This housing carries the upper bearings of a helicopter's rotor mast and closes the gearcase beneath. Heights run up the mast from where its axis meets the drive shaft's.

- Gearcase: face at 24 mm, 126 mm bore, four M5 threads on a 140 mm circle, at 45, 135, 225 and 315°. Oil must stay in.
- Crown wheel: its 32 mm hub rises to 31.5 mm, its 120 mm rim to 15 mm.
- Mast: 22 mm across, with a shoulder at 104 mm. Two sealed bearings, 17 x 35 x 10, sit on it.
- Top plate at 124 mm: it holds the bearings down by three M4 screws on a 44 mm circle, at -90, 30 and 150°.
- Three servo plates stand at 30 mm, each on a 4 mm dowel at 55.3 mm radius, at -130.6, -10.6 and 109.4°.
- Servos leave 31 mm radius free round the axis.

Loads: 500 N lift, and 0.9 kN sideways at the bearings. Outdoors; 80 a year.

Everything that matters here is concentric, so the tower is turned from 6061, with the spigot and the bearing seat kept true to each other.

The spigot is 125.94 mm across and 7 mm deep, and centres the tower in the case. A groove in it holds an O-ring. The 152 mm flange, 6 mm thick, takes the four M5 screws and, in reamed holes, the servo plates' dowels.

Above it stands a tube of 52 mm outside and 40 mm bore. It passes the servos by 5 mm and the crown wheel's hub by 4 mm. The side load bends its foot by 0.9 kN x 84 mm = 76 N m, only about 8 MPa in the tube. The weaker spot is the 6 mm flange between the tube and the spigot's ring: there the same moment makes about 45 MPa, roughly half of the 95 MPa that 6061-T6 bears in fatigue. But the corner at the tube's foot, where this stress peaks, is drawn sharp: even with a tool's radius of 0.4 mm it makes about 100 MPa of it, which is too much. The corner must get a 2 mm radius, which brings the peak down to about 60 MPa and reaches only 28 mm from the axis, clear of the servos. Flange and tube together give way by about 0.04 mm at the bearings, so the mast is held stiffly.

The bearing seat is 34.98 mm, a light press, and 20 mm deep for both bearings. A lip of 30 mm bore supports them from below. Three M4 threads in the top rim take the plate that holds them against the lift.

CAD program (CadQuery, mm):

```python
"""Tower."""

import math
import cadquery as cq

B6003 = (17, 35, 10)
PRESS = 0.02
SLIP = 0.03
SEAT_6003 = B6003[1] - PRESS
SERVO_ANGLES = (-90, 30, 150)
SERVO_R = 42
SERVO_SEAT = -32
PLATE_T = 8
PAN_D = 152
PAN_BORE = 126
PAN_H = 24
PAN_PCD = 140
SPIGOT_L, FLANGE_T, TOWER_D, TOWER_BORE, TOWER_H, DECK_PCD, SPIGOT_BORE = 7, 6, 52, 40, 124, 44, 102
LIP_D = 30
GROOVE_W = 2
GROOVE_H = 1.2
PITCH = {4: 0.7}  # ISO 261
CLEARANCE = {5: 5.5}  # ISO 273


def stepped(start, *steps, edge=0.5, bore=False):
    """Radii and heights of a shaft or bore, from steps of (diameter, end), with a lead-in chamfer on each edge that stands out."""
    into, points = (1 if bore else -1), []
    for k, (d, end) in enumerate(steps):
        first, last = (i in (-1, len(steps)) or (steps[i][0] - d) * into > 3 * edge for i in (k - 1, k + 1))
        points += [(d / 2 + into * edge, start), (d / 2, start + edge)] if first else [(d / 2, start)]
        points += [(d / 2, end - edge), (d / 2 + into * edge, end)] if last else [(d / 2, end)]
        start = end
    return points


def drill(places, d, depth, pilot, pilot_depth):
    """Cutters for holes down from the places: the thread or reamed length, the pilot and its point."""
    tip = cq.Solid.makeCone(pilot / 2, 0, 0.3 * pilot, cq.Vector(0, 0, -pilot_depth), cq.Vector(0, 0, -1))
    cutter = (
        cq.Workplane("XY")
        .circle(d / 2)
        .extrude(-depth)
        .union(cq.Workplane("XY").circle(pilot / 2).extrude(-pilot_depth))
        .union(cq.Workplane(obj=tip))
        .val()
    )
    return places.eachpoint(lambda place: cutter.moved(place), useLocalCoordinates=True)


PLATE_MID = SERVO_SEAT - PLATE_T / 2
MAST_SHOULDER = TOWER_H - 2 * B6003[2]
FLANGE_TOP = PAN_H + FLANGE_T
TOWER_OUT = stepped(PAN_H - SPIGOT_L, (PAN_BORE - 0.06, PAN_H), (PAN_D, FLANGE_TOP), (TOWER_D, TOWER_H), edge=0.8)
TOWER_IN = stepped(PAN_H - SPIGOT_L, (SPIGOT_BORE, PAN_H), (TOWER_BORE, MAST_SHOULDER - 14), (LIP_D, MAST_SHOULDER), (SEAT_6003, TOWER_H), bore=True)

tower = cq.Workplane("XZ").polyline(TOWER_OUT + TOWER_IN[::-1]).close().revolve(360, (0, 0), (0, 1))

# groove around the spigot
groove = (
    cq.Workplane("XY", origin=(0, 0, PAN_H - 2.5 - GROOVE_W))
    .circle(PAN_BORE / 2 + 1)
    .circle(PAN_BORE / 2 - GROOVE_H)
    .extrude(GROOVE_W)
)
tower = tower.cut(groove)

# M5 clearance holes in the flange
pan_holes = (
    cq.Workplane("XY", origin=(0, 0, FLANGE_TOP))
    .polarArray(PAN_PCD / 2, 45, 360, 4)
    .circle(CLEARANCE[5] / 2)
    .extrude(-FLANGE_T)
)
tower = tower.cut(pan_holes)

# M4 threads in the top
top_places = cq.Workplane("XY", origin=(0, 0, TOWER_H)).polarArray(DECK_PCD / 2, SERVO_ANGLES[0], 360, 3)
tower = tower.cut(drill(top_places, 4, 10, round(4 - PITCH[4] + 0.01, 1), 10 + 2.5 * PITCH[4]))

# reamed dowel holes beside the servos
dowel_d = 4 + SLIP
dowel_angle = SERVO_ANGLES[0] + math.degrees(math.atan2(PLATE_MID, SERVO_R))
dowel_places = cq.Workplane("XY", origin=(0, 0, FLANGE_TOP)).polarArray(math.hypot(SERVO_R, PLATE_MID), dowel_angle, 360, 3)
tower = tower.cut(drill(dowel_places, dowel_d, 6, round(dowel_d - 0.2, 1), 6))

result = tower
```
